A rotary pump draws gas out of a diffusion pump's condenser through this upright connection, which needs a clear bore of 24 mm. Below, it enters a stainless lid with a socket 28 mm across and 3 mm deep over a 24 mm hole; above, 24 mm over the lid's top face, it meets an NW25 centring ring, which needs a recess of 26.2 × 2.5 mm and a flat seal face round it, and an M42 × 2 union nut. The joint must be tight to high vacuum, withstand oil vapour and take an accidental sideways push of 100 N at its top; yearly need is 300.

The port needs a true seal face, a recess and a thread on one axis, and must weld into a stainless lid. I turn it from 304 bar in one chucking, so that all three run true to the bore.

The head is 42 mm across and 9 mm long and carries the M42 × 2 thread, with 1 mm chamfers to start the nut. Inside these, a flat ring about 7 mm wide remains round the 26.2 mm recess for the seal.

Below the head the port narrows to a neck of 27.9 mm round the 24 mm bore. Of this, 15 mm stands free, so a nut longer than the thread can run past it without touching the lid. The last 3 mm fills the lid's socket with 0.05 mm a side, which sets the port upright for welding.

The neck's wall is just under 2 mm. A push of 100 N at the top bends it at the lid with 100 × 24/965 = 2.5 MPa, which is slight for 304.

CAD program (CadQuery, mm):

```python
"""Backing port. The seal face is at z = 0 and the neck points down; the lid's top face is at z = -24."""

from math import radians, tan
import cadquery as cq

SLIP = 0.1
EDGE = 0.5
END_T = 3
PORT_R, PORT_BORE_R, PORT_NECK, PORT_D, PORT_PITCH, PORT_THREAD = 14, 12, 15, 42, 2, 9  # M42 x 2 union; its nut belongs to the backing line
PORT_DEPTH, PORT_ROOT = 1.1, 0.45
NW25_R, NW25_DEPTH = 13.1, 2.5  # recess for an NW25 centring ring

part = cq.Workplane("XY").circle(PORT_D / 2).extrude(-PORT_THREAD).edges("%CIRCLE").chamfer(2 * EDGE)

r, flank = PORT_D / 2, (PORT_DEPTH + SLIP) * tan(radians(30))
vee = cq.Workplane("XZ").polyline([
    (r - PORT_DEPTH, -PORT_ROOT / 2),
    (r + SLIP, -PORT_ROOT / 2 - flank),
    (r + SLIP, PORT_ROOT / 2 + flank),
    (r - PORT_DEPTH, PORT_ROOT / 2),
]).close()
turn = vee.sweep(cq.Wire.makeHelix(PORT_PITCH, PORT_PITCH, r), isFrenet=True)
for z in range(0, -PORT_THREAD - 2 * PORT_PITCH, -PORT_PITCH):
    part = part.cut(turn.translate((0, 0, z)))

neck = cq.Workplane("XY").circle(PORT_R - SLIP / 2).extrude(-(PORT_THREAD + PORT_NECK + END_T))
result = (
    part.union(neck)
    .pushPoints([(0, 0)])
    .cboreHole(2 * PORT_BORE_R, 2 * NW25_R, NW25_DEPTH)
)
```
